- Closes the servo's tray in the underside of a drone's wing; the servo's arm sticks out through it. It comes off when a servo is changed.
- Datum: the middle of the tray, which is 56 × 56 mm outside with 4 mm corners.
- Four screw bosses at ±24, ±24 mm, for 2.2 mm tapping screws with heads 4.2 mm across.
- The servo's axis runs spanwise, 5.2 mm above the tray's rim, 8 mm aft of the middle. The arm is 2 mm thick and 5.6 mm wide, stands 17 mm to one side of the middle, and swings about 39° each way from straight down.
- The tray holds the servo, so only air loads reach the lid. It should lie nearly flush with the wing.
- Left and right wings are mirror images; one part for both is wanted.
- Rain and grass; 300 a year.

With no load but the air, thickness only costs mass and drag, so 1 mm ABS sheet is enough. The lid is a flat laser-cut square, 55.6 mm each way, 0.2 mm inside the tray's edge all round. Its screw holes are 2.4 mm, centred 3.8 mm from the edges.

The slot for the arm is the one size to work out. At the lid's outer face the arm's middle has moved 6.2 × tan 39° = 5 mm, and half its slanted width adds 3.6 mm. So it sweeps 8.6 mm each way. The slot is 24 mm long, which leaves about 3 mm at each end, and 7 mm wide, with 2.5 mm on each side of the arm. A larger slot would let in more water and dirt.

The slot lies off centre, but a flat lid can be turned over, and then it fits the other wing.

The part in FreeCAD (millimetres):

```python
"""Servo lid, as it lies on the left wing: x outboard, y aft, z up. The origin is in line with the servo's arm; the tray's middle is at x = -17, y = 0."""

import FreeCAD as App
import Part
from FreeCAD import Vector

SERVO_OFF = 8
TRAY_X = -17
TRAY_L = 56
TRAY_W = 56
TRAY_R = 4
LID_T = 1
TRAY_SCREWS = [(TRAY_X + i * (TRAY_L / 2 - TRAY_R), j * (TRAY_W / 2 - TRAY_R)) for i in (-1, 1) for j in (-1, 1)]


def rounded_plate(x, y, width, height, radius):
    plate = Part.makeBox(width, height, LID_T, Vector(x - width / 2, y - height / 2, 0))
    corners = [e for e in plate.Edges if e.BoundBox.ZLength > LID_T / 2]
    return plate.makeFillet(radius, corners)


def holes(places, d):
    return [Part.makeCylinder(d / 2, LID_T, Vector(x, y, 0)) for x, y in places]


def windows(places, width, height, radius):
    return [rounded_plate(x, y, width, height, radius) for x, y in places]


lid = rounded_plate(TRAY_X, 0, TRAY_L - 0.4, TRAY_W - 0.4, TRAY_R - 0.2)
lid = lid.cut(holes(TRAY_SCREWS, 2.4) + windows([(0, SERVO_OFF)], 7, 24, 2))

result = lid
Part.show(result)
```
